A small servo's electronics lie in its bottom cover, which must keep rain out and draw heat from the power transistors. Datum: joint face z = 0, centre of the 40.5 x 20 mm body, depths downwards.

- The middle case's eight-sided lip, 38.04 x 17.74 mm with its corners cut by 5.2 mm at 45 degrees and rounded to 2.37 mm radius, enters 1.2 mm. A 0.6 mm cord ring lies round it. At one corner only, +x +y with x lengthwise, a 6 mm wide gap in the lip runs from 0.4 mm deep to its end.
- The circuit board, 17.6 mm wide and 0.8 thick, lies against the lip, from 1.2 to 2.0 mm deep. At the corner of the lip's gap it is cut back to a 2.9 mm radius round the screw.
- Transistors and a 10 x 12.5 mm heat pad reach 3.6 mm deep, off centre, so the cover must refuse to go on reversed.
- Four M2 screws at 36.1 x 15.6 mm enter from below. Their heads are 3.8 x 0.9 mm, with a 0.5 mm cord ring under each, and may not stand out below.
- Total depth at most 5 mm.
- 1,500 a year.

Heat has to cross the floor, so the cover is aluminium, 6061-T6, milled from flat bar with the inside first and then anodised. The floor under the pad is 0.7 mm thick, and the whole cover is 4.3 mm deep.

Inside it steps down three times. A rebate 0.45 mm high squeezes the 0.6 mm ring by 25%. The register takes the lip with 0.03 mm a side and ends in a ledge under the board's edge, 0.05 mm below it. The room for the components lies inside that ledge.

Round one screw a post of 2.8 mm radius stands about 0.6 mm into the register. It finds the lip's gap one way round only, which keeps the pad under the transistors.

Outside, the four corners are relieved by 1 mm, so the 0.9 mm heads stay inside the outline. Under each head a gland, 3.15 mm across and 0.4 mm deep, squeezes the 0.5 mm ring by 20%.

The model, in build123d:

```python
"""Bottom cover, open side up. Here z = 0 is the underside and heights count upwards; the joint face lies at z = 4.3."""

import math
from build123d import *

LENGTH, WIDTH, CORNER_R = 40.5, 20, 1.2
COVER_Z = 4.3
OUTPUT_X = LENGTH / 2 - 10.1
RELIEF_R, RELIEF_H = 2.1, 1  # room for the screw heads at the bottom corners
M2_CLEAR = 2.2
CASE_SCREW_PITCH = (36.1, 15.6)
END_PLAY = 0.05
SOCKET_HALF = 8.9
REBATE_HALF = 9.6
REBATE_H = 0.45
OCTAGON_CORE = 6.5  # its corners are rounded about a core this half wide
POST_R = 2.8
POST_FILLET = 1.5
SCREW_GLAND_D = 3.15
SCREW_GLAND_H = 0.4
BOARD_Z = 2.3
FLOOR_T, FLOOR_HALF = 0.7, 8.15


def four(pitch):
    return [(i * pitch[0] / 2, j * pitch[1] / 2) for i, j in ((1, 1), (-1, 1), (-1, -1), (1, -1))]


def levels(base):
    """Level planes by their height in the servo, for a piece whose origin lies at the height base."""
    return lambda z: Plane.XY.offset(z - base)


CASE_SCREWS = four(CASE_SCREW_PITCH)


def case_outline(inset=0):
    with BuildSketch() as outline:
        RectangleRounded(LENGTH - 2 * inset, WIDTH - 2 * inset, CORNER_R - inset)
    return outline.sketch


def octagon(half):
    """The register of the case joints; it passes inside the four corner screws."""
    with BuildSketch() as outline:
        Rectangle(2 * (OUTPUT_X + half), 2 * half)
        chamfer(outline.vertices(), half * (2 - math.sqrt(2)))
        fillet(outline.vertices(), half - OCTAGON_CORE)
    return outline.sketch


def keyed_octagon(half):
    """The cover's register and the board, which both give way to one screw's post."""
    post, post_r = Vector(CASE_SCREWS[0]), POST_R + SOCKET_HALF - half
    with BuildSketch() as outline:
        add(octagon(half))
        with Locations(post):
            Circle(post_r, mode=Mode.SUBTRACT)
        fillet(outline.vertices().sort_by_distance(post)[:2], POST_FILLET)
    return outline.sketch


def relief_outlines():
    size = 4 * RELIEF_R
    with BuildSketch() as outlines:
        with GridLocations(*(pitch + size - 2 * RELIEF_R for pitch in CASE_SCREW_PITCH), 2, 2):
            RectangleRounded(size, size, RELIEF_R)
    return outlines.sketch


def bore(plane, places, d, depth):
    """Flat-bottomed holes in the piece under construction, upward from the plane (downward if depth is negative)."""
    with BuildSketch(plane) as circles:
        with Locations(places):
            Circle(d / 2)
    extrude(circles.sketch, depth, mode=Mode.SUBTRACT)


def cover_steps():
    """Seal rebate, register with the board's ledge, and the room under the board, as (outline, floor)."""
    return [(octagon(REBATE_HALF), COVER_Z - REBATE_H), (keyed_octagon(SOCKET_HALF), BOARD_Z - END_PLAY), (octagon(FLOOR_HALF), FLOOR_T)]


at = levels(0)
with BuildPart() as cover:
    extrude(case_outline(), COVER_Z)
    extrude(relief_outlines(), RELIEF_H, mode=Mode.SUBTRACT)
    # Seal rebate, board ledge and the room under the board
    for outline, z in cover_steps():
        extrude(at(z) * outline, COVER_Z - z, mode=Mode.SUBTRACT)
    # Screw holes with their seal glands
    bore(Plane.XY, CASE_SCREWS, M2_CLEAR, COVER_Z)
    bore(at(RELIEF_H), CASE_SCREWS, SCREW_GLAND_D, SCREW_GLAND_H)

result = cover.part
```
